If no conduit hub is fitted, the opening in the roof of our outdoor cabinet needs a rainproof cap that cannot be undone from outside. Design the cap itself; 6,000 a year.

All positions are from the centre of the opening, which is 68 mm across. Round it the roof rises 3.5 mm to a flat seat of 76 mm diameter; the foot of the rise is 83 mm across. Four M6 holes lie on a 76.2 mm square, in collars 7.5 mm across and 1.7 mm high. A rubber gasket 1.5 mm thick covers the roof out to a 100 mm square.

The cap is pulled down at its centre by a clamp bar inside the roof, on a stud 5 mm in diameter. Four studs of 4 x 12 mm are to enter the M6 holes, so that the cap stays put while the clamp is tightened. No stud may leave a leak.

Rain must run off, and the cap must seal on the flat roof outside the raised seat. A shallow drawn pan does both: its crown has no seam, and its rim presses a narrow line into the gasket. DC01 draws well, and 9 mm of depth needs only one stroke. Powder coating protects it outdoors.

The pan is 90 mm square in 1.2 mm sheet. Its inside is 87.6 mm wide, so the rim passes outside both the 83 mm rise and the collars, which reach 83.7 mm. Inside it is 7.8 mm deep; the seat and gasket take 3.5 + 1.5 = 5 mm, so the crown never touches them before the rim seals. The corners have a radius of 7 mm and the crown's edge 3.8 mm.

The crown has one 5 mm hole and four 4 mm holes on the 76.2 mm square. The studs are pressed in flush, which closes the holes. The 12 mm studs stand 3 mm past the rim, enough to pass the gasket and enter the roof.

CAD program (build123d, mm):

```python
"""Closure cap. Flush studs keep its crown tight: four enter the hub's screw holes, one takes the clamp."""

import math
from build123d import *

UP = (0, 0, 1)
DOWN = (0, 0, -1)
BASED = (Align.CENTER, Align.CENTER, Align.MIN)
SIDES = (-1, 1)
CUT = Mode.SUBTRACT
HUB_PITCH = 76.2
HUB_SCREWS = [(s * HUB_PITCH / 2, t * HUB_PITCH / 2) for s in SIDES for t in SIDES]
CAP_W, CAP_H, CAP_T, CAP_CORNER, CAP_EDGE = 90, 9, 1.2, 7, 3.8
CAP_STUD, CLAMP_STUD = 4, 5


def tan(angle):
    return math.tan(math.radians(angle))


def facing(origin, way, x_dir=None):
    return Plane(origin=origin, z_dir=way, x_dir=x_dir or ((0, 1, 0) if way[0] else (1, 0, 0)))


def outline(points):
    """A flat face through (x, y) or (x, y, corner radius)."""
    points = [tuple(p) for p in points]
    if sum(a[0] * b[1] - a[1] * b[0] for a, b in zip(points, points[1:] + points[:1])) < 0:
        points.reverse()
    with BuildSketch() as face:
        Polygon(*[p[:2] for p in points], align=None)
        for x, y, radius in (p for p in points if len(p) > 2 and p[2]):
            fillet(face.vertices().sort_by_distance((x, y, 0))[0], radius)
    return face.sketch


def oblong(x0, x1, y0, y1, r=0):
    return outline([(x0, y0, r), (x1, y0, r), (x1, y1, r), (x0, y1, r)])


def along_z(face, z0, z1, mode=Mode.ADD, draft=0):
    """Extrudes a face drawn in (x, y); with draft it narrows from z0 to z1."""
    face, way = Pos(0, 0, z0) * face.face(), UP if z1 > z0 else DOWN
    prism = extrude(face if face.normal_at().dot(Vector(way)) > 0 else -face, amount=abs(z1 - z0), mode=Mode.PRIVATE).solid()
    if draft:
        prism = prism.draft(prism.faces().sort_by(Axis.Z)[1:-1], facing((0, 0, z0), way), draft)
    add(prism, mode=mode)


def block(x0, x1, y0, y1, z0, z1, mode=Mode.ADD, draft=0, r=0):
    along_z(oblong(x0, x1, y0, y1, r), z0, z1, mode, draft)


def rounds(places, way, d, length, mode=Mode.ADD, end_d=None):
    """Cylinders, or cones to end_d, from each place along a way."""
    with Locations(*[facing(p, way).location for p in places]):
        if end_d is None:
            Cylinder(d / 2, length, align=BASED, mode=mode)
        else:
            Cone(d / 2, end_d / 2, length, align=BASED, mode=mode)


def pegs(places, d, z0, z1, mode=Mode.ADD, draft=0):
    end_d = d - 2 * abs(z1 - z0) * tan(draft) if draft else None
    rounds([(x, y, z0) for x, y in places], (0, 0, 1 if z1 > z0 else -1), d, abs(z1 - z0), mode, end_d)


def holes(places, d, z0, z1, draft=0):
    pegs(places, d, z0, z1, CUT, draft)


def closure_pan():
    """A shallow drawn pan, crown down."""
    with BuildPart() as pan:
        block(-CAP_W / 2, CAP_W / 2, -CAP_W / 2, CAP_W / 2, 0, CAP_H, r=CAP_CORNER)
        fillet(pan.edges().group_by(Axis.Z)[0], CAP_EDGE)
        offset(amount=-CAP_T, openings=pan.faces().sort_by(Axis.Z)[-1])
    return pan.part


with BuildPart() as cap:
    add(closure_pan())
    holes([(0, 0)], CLAMP_STUD, 0, CAP_T)
    holes(HUB_SCREWS, CAP_STUD, 0, CAP_T)

result = cap.part
```
